- Joins the end of a drone's arm tube to the box that carries two motors. 96 a year.
- Datum: the rotor axis, where it crosses the arm's axis. Distances run inboard along the arm.
- Arm tube: carbon with a glass outer ply, 100 mm outside, 92 mm bore. It ends at 72 mm and has holes for two upright 6 mm bolts at 125 and 147 mm.
- Motor box: end face at 62 mm, 110 wide and 170 high, with a recess of 102 × 150 mm, 3.5 deep. Four M5 threads lie 28 mm to each side and 80 mm above and below the axis.
- Six 7 mm leads and two of 3 mm pass through, all within 37 mm of the axis.
- Load: 2,340 N upward at the rotor axis, and 137 N m about it when one motor stops.
- Rain, -20 to +50 °C.

The part has to turn a round tube into a rectangular face and keep the middle open for leads. I mill it from a block of 6061, which gives the socket and the flange in one piece without a weld.

The socket is 100.2 mm in bore and 88 mm deep, leaving 0.1 mm all round for adhesive. Behind it the way narrows to 88 mm: the tube's end stops on that step, and the leads still pass.

A 3 mm pad, 0.1 mm smaller per side than the box's recess, locates the joint. The 10 mm flange takes the screws. Thrust bends the joint by 2,340 × 0.062 = 145 N m; over 160 mm between screw rows that is 907 N, or about 450 N per screw. A stopped motor loads them harder: its 137 N m bends the joint sideways, where the screws stand only 56 mm apart, and that is 2,446 N, or about 1,220 N per screw. Both together put at most 1,680 N on one screw. An M5 of class 8.8 is tightened to about 6,000 N, so the joint stays shut.

A 16 mm rib runs along the top and the bottom. Near the mouth it is cut flat, 65 mm from the axis, to seat the cross bolts' heads and nuts. Toward the flange it rises to 83 mm as a gusset.

The model, in FreeCAD:

```python
"""Pod sleeve."""

import math

import FreeCAD as App
import Part
from FreeCAD import Vector

ARM_D = 100
POD_L = 124
POD_W = 110
POD_H = 170
POD_RECESS, PAD_PLAY = (102, 150), 0.2                        # milled into the box for the sleeve's pad
SLEEVE_D, SLEEVE_END, SLEEVE_FLANGE, SLEEVE_PAD, SLEEVE_WAY = 108, 160, 10, 3, 88
SLEEVE_BOLTS, SLEEVE_SEAT, RIB_W, RIB_TOP = (125, 147), 65, 16, 83
SLEEVE_SCREWS = [(y, z) for y in (-28, 28) for z in (-80, 80)]
TUBE_START = POD_L / 2 + SLEEVE_FLANGE


def rounded_plate(x, width, height, thickness, radius):
    """A plate that starts at x, with its four corners rounded."""
    plate = Part.makeBox(thickness, width, height, Vector(x, -width / 2, -height / 2))
    corners = [e for e in plate.Edges if abs(e.Vertexes[0].X - e.Vertexes[1].X) > 0.01]
    return plate.makeFillet(radius, corners)


def drill(places, d, depth):
    """Holes that go along +x from each place."""
    return [Part.makeCylinder(d / 2, depth, place, Vector(1, 0, 0)) for place in places]


def sleeve_section():
    """The tube with its two ribs, filleted where they meet."""
    r, w, fillet = SLEEVE_D / 2, RIB_W / 2, 10.5
    # centre of a fillet, and where it touches the tube
    cy = w + fillet
    cz = math.sqrt((r + fillet) ** 2 - cy ** 2)
    ty, tz = cy * r / (r + fillet), cz * r / (r + fillet)
    # middle of the fillet's arc
    angle = (math.pi + math.atan2(tz - cz, ty - cy) % (2 * math.pi)) / 2
    my, mz = cy + fillet * math.cos(angle), cz + fillet * math.sin(angle)

    edges = []
    for turn in (1, -1):                                      # the second half is the first, turned by 180 degrees
        def point(y, z):
            return Vector(-SLEEVE_END, turn * y, turn * z)

        edges += [
            Part.Arc(point(ty, -tz), point(r, 0), point(ty, tz)).toShape(),
            Part.Arc(point(ty, tz), point(my, mz), point(w, cz)).toShape(),
            Part.LineSegment(point(w, cz), point(w, RIB_TOP)).toShape(),
            Part.LineSegment(point(w, RIB_TOP), point(-w, RIB_TOP)).toShape(),
            Part.LineSegment(point(-w, RIB_TOP), point(-w, cz)).toShape(),
            Part.Arc(point(-w, cz), point(-my, mz), point(-ty, tz)).toShape(),
        ]
    return Part.Face(Part.Wire(edges))


def gusset_cut():
    """What is cut off the upper rib."""
    outline = [(-SLEEVE_END - 14, SLEEVE_SEAT), (-114, SLEEVE_SEAT), (-79, RIB_TOP + 5), (-79, RIB_TOP + 24), (-SLEEVE_END - 14, RIB_TOP + 24)]
    points = [Vector(x, -RIB_W, z) for x, z in outline]
    cut = Part.Face(Part.makePolygon(points + points[:1])).extrude(Vector(0, 2 * RIB_W, 0))
    bend = [e for e in cut.Edges
            if abs(e.CenterOfMass.x + 114) < 0.01 and abs(e.CenterOfMass.z - SLEEVE_SEAT) < 0.01]
    return cut.makeFillet(10.5, bend)


flange = rounded_plate(-TUBE_START, POD_W, POD_H, SLEEVE_FLANGE, 3)
pad = rounded_plate(-POD_L / 2, *[size - PAD_PLAY for size in POD_RECESS], SLEEVE_PAD, 4)
tube = sleeve_section().extrude(Vector(SLEEVE_END - TUBE_START, 0, 0))
sleeve = flange.multiFuse([pad, tube]).removeSplitter()

gusset = gusset_cut()
sleeve = sleeve.cut(gusset).cut(gusset.mirror(Vector(0, 0, 0), Vector(0, 0, 1)))

mouth = [Vector(-SLEEVE_END, 0, 0)]
holes = drill(mouth, ARM_D + 0.2, SLEEVE_END - TUBE_START)
holes += drill(mouth, SLEEVE_WAY, SLEEVE_END)
holes += drill([Vector(-TUBE_START, y, z) for y, z in SLEEVE_SCREWS], 5.5, SLEEVE_FLANGE)
holes += [Part.makeCylinder(3.1, POD_H, Vector(-s, 0, -POD_H / 2)) for s in SLEEVE_BOLTS]
for hole in holes:
    sleeve = sleeve.cut(hole)

result = sleeve.removeSplitter()
Part.show(result)
```
